The left side rail of a welding cart ties three trays together near the front, carries up to 300 N down, leads included, and must resist 100 N fore and aft at its head. It lies against the trays' flat sides and takes M6 bolts with 24 mm washers at these points, in mm back and up from the middle of the lowest pair: (-17.5, 4.2) and (17.5, -4.2); (62.2, 334) and (98.2, 334); (108.8, 530.2) and (144.3, 523.9). A cable hook 18 mm wide shares the forward top bolt, has a second bolt 33 mm lower on a line leaning back 13.5 degrees, with a 32 mm washer behind the rail, turns outward 12.5 mm above the shared bolt, and should have a lower place to choose as well; 20,000 rails a year, for a dry workshop.

Each tray offers two bolts 36 mm apart, and that pitch is what stops racking. With 100 N at 527 mm, shared between head and foot, each pair holds 26 Nm, or 730 N a bolt. In 1.5 mm sheet that is 81 MPa of bearing, so 1.5 mm DC01 serves.

The rail is a channel, blanked, folded and powder coated. Its 14 mm flanges point outward, which leaves the inner face flat on the trays. The bolts lie 18 mm off the middle and their washers reach 30 mm, or 34 mm behind the hook's second bolt. The width of 75 mm gives 34.5 mm of flat to each side, so no washer climbs a bend.

Three more holes follow the forward top one at 33 mm pitch. The hook uses the first of them, and the other two are its lower place. The rail ends 11.6 mm above the shared hole, just under the hook's turn. Its corners are cut back and the flange ends bevelled.

The model, in CadQuery:

```python
"""Left rail, lying flat: x runs up its length from the middle of the lowest pair of bolts, y toward the cart's front, z outward from the face on the trays."""

from math import cos, radians, sin
import cadquery as cq

SIDES = (-1, 1)
SHEET = 1.5  # every inside bend radius is one thickness
BEND = 2 * SHEET  # outside radius of a fold
CORNER_R = 2
BOLT_HOLE = 7  # clearance for M6, with room for the powder coat
BASE_Z = 108
MID_Z = 449
MID_BOLT_UP = 15
TOP_Z = 625
TOP_BOLT_DOWN = 11
TOP_SLOPE = 10
PANEL_X = 427
TOP_GAP = 3.2  # between the panel and the tray's rear lip
RAIL_W, RAIL_LIP, RAIL_LEAN = 75, 14, 13.5
RAIL_X, RAIL_UP = 52, 22  # the middle of the foot's pair of bolts
RAIL_BELOW, RAIL_ABOVE = 17, 10.5  # beyond the lowest and the highest pair
RAIL_CHAMFER, RAIL_BEVEL, BOLT_PAIR = (14, 7), 14, 36
HOOK_PITCH = 33
UP_RAIL = cq.Vector(sin(radians(RAIL_LEAN)), 0, cos(radians(RAIL_LEAN)))
ACROSS_RAIL = cq.Vector(UP_RAIL.z, 0, -UP_RAIL.x)
MID = cq.Plane((0, 0, MID_Z))
TOP = cq.Plane(
    origin=(PANEL_X - TOP_GAP, 0, TOP_Z),
    xDir=(cos(radians(TOP_SLOPE)), 0, -sin(radians(TOP_SLOPE))),
    normal=(sin(radians(TOP_SLOPE)), 0, cos(radians(TOP_SLOPE))),
)
RAIL_FOOT = cq.Vector(RAIL_X, 0, BASE_Z + RAIL_UP)


def pair(middle, along):
    return [middle + along * (s * BOLT_PAIR / 2) for s in SIDES]


def on_rail(plane, offset):
    """Where the rail's middle line meets the level at offset over plane."""
    level = plane.toWorldCoords((0, 0, offset))
    distance = (level - RAIL_FOOT).dot(plane.zDir) / UP_RAIL.dot(plane.zDir)
    return RAIL_FOOT + UP_RAIL * distance


RAIL_HEAD = on_rail(TOP, -TOP_BOLT_DOWN)
FOOT_BOLTS = pair(RAIL_FOOT, ACROSS_RAIL)
MID_BOLTS = pair(on_rail(MID, MID_BOLT_UP), MID.xDir)
TOP_BOLTS = pair(RAIL_HEAD, TOP.xDir)
HOOK_HOLES = [TOP_BOLTS[0] - UP_RAIL * (k * HOOK_PITCH) for k in (1, 2, 3)]

side = -1
rail_plane = cq.Plane(origin=RAIL_FOOT, xDir=UP_RAIL, normal=(0, side, 0))

head, half = (RAIL_HEAD - RAIL_FOOT).Length + RAIL_ABOVE, RAIL_W / 2 - BEND
low, high, end = RAIL_CHAMFER[0] - RAIL_BELOW, head - RAIL_CHAMFER[0], half - RAIL_CHAMFER[1]
length = high - low

web = (
    cq.Workplane("XY")
    .polyline([
        (-RAIL_BELOW, -end), (low, -half), (high, -half), (head, -end),
        (head, end), (high, half), (low, half), (-RAIL_BELOW, end),
    ])
    .close()
    .extrude(SHEET)
)

# A folded lip along each side
bend = (
    cq.Workplane("XZ", origin=(low, -half, 0))
    .rect(length, SHEET, centered=False)
    .revolve(90, (0, BEND), (-1, BEND))
)
leg = (
    cq.Workplane("XZ", origin=(low, -half - SHEET, 0))
    .polyline([
        (0, BEND), (length, BEND), (length, 3 * SHEET),
        (length - RAIL_BEVEL, RAIL_LIP), (RAIL_BEVEL, RAIL_LIP), (0, 3 * SHEET),
    ])
    .close()
    .extrude(SHEET)
    .edges("|Y and >Z")
    .fillet(CORNER_R)
)
lip = bend.union(leg)

# Clearance holes for the trays' bolts and the hooks
points = [rail_plane.toLocalCoords(p) for p in FOOT_BOLTS + MID_BOLTS + TOP_BOLTS + HOOK_HOLES]
holes = (
    cq.Workplane("XY")
    .pushPoints([(p.x, p.y) for p in points])
    .circle(BOLT_HOLE / 2)
    .extrude(SHEET)
)

result = web.union(lip).union(lip.mirror("XZ")).cut(holes)
```
